The 230 V control input of a contactor has two wire terminals, and in each a fixed conductor leads 15 mA from the clamped wire to a thin 0.08 mm² lead inside the case (600,000 conductors a year, in damp boards). Measured forward from the case's back (x) and outward from its middle (y), an M3 screw bears on it at x 39.1, y 26.1, and a cage 4.2 mm wide inside, from y 23.8 to 28.4, clamps the wire behind it with 0.6 N m / (0.2 x 3 mm) = 1 kN. It crosses a case wall at y 21.3 to 22.5 through a slot 2.8 mm wide, has room from y 17.1 to 29.8, and beyond y 28.6 can rest on two ribs at x 37.9 that stand 4.4 mm apart to let the wire through, with further ribs at x 39.3 in front.

A flat strip reaches from the screw to the lead without a bend, so it is simply pierced and blanked. The current is tiny: at the narrowest point it is 0.015 / (2.6 x 1.2) = 0.005 A/mm². Copper would gain nothing, and I use brass, tinned so that the lead solders well.

The strip is 1.2 mm thick, which leaves 0.2 mm between the front and rear ribs. It is 4 mm wide, to pass through the 4.2 mm cage. Where it crosses the wall it narrows to 2.6 mm. The shoulders on both sides are wider than the slot, so a tug on the wire can't draw the strip along.

At the outer end, ears widen it to 7 mm and rest 1.3 mm on each rib. The cage can't pass them, so it slides on from the inner end. There, a 1.2 mm hole takes the lead for soldering.

CAD program (CadQuery, mm):

```python
"""Coil strip, drawn flat.

X runs outward from the case's middle (the brief's y), Y across the strip,
and Z forward from its rear face, which lies at the brief's x 37.9.
"""

import cadquery as cq

SNUG = 0.1  # round what only lies in the case
NOSE = 22.5
STEP = 31
WALL = 1.2
COIL_Y = 26.1
COIL = dict(long=4.6)
STRIP_W, STRIP_NECK, STRIP_EAR_W, STRIP_TOP = 4, 2.6, 7, STEP - WALL - SNUG
STRIP_EAR_Y, TAG_END, TAG_Y, TAG_HOLE = COIL_Y + COIL["long"] / 2 + SNUG, 18, 19.7, 1.2
BAR_T = 1.2


def flipped(points):
    """The same corners on the other side of the strip's centre line."""
    return [(x, -y) for x, y in reversed(points)]


def strip_outline():
    """The neck lies in the wall's slot and the ears on two ribs; the lead is soldered in the tag."""
    near, far = NOSE - WALL - SNUG, NOSE + SNUG
    half = [(TAG_END, STRIP_W / 2), (near, STRIP_W / 2), (near, STRIP_NECK / 2), (far, STRIP_NECK / 2), (far, STRIP_W / 2),
            (STRIP_EAR_Y, STRIP_W / 2), (STRIP_EAR_Y, STRIP_EAR_W / 2), (STRIP_TOP, STRIP_EAR_W / 2)]
    return half + flipped(half)


strip = (
    cq.Workplane("XY")
    .polyline(strip_outline()).close()
    .moveTo(TAG_Y, 0).circle(TAG_HOLE / 2)
    .extrude(BAR_T)
)

result = strip
```
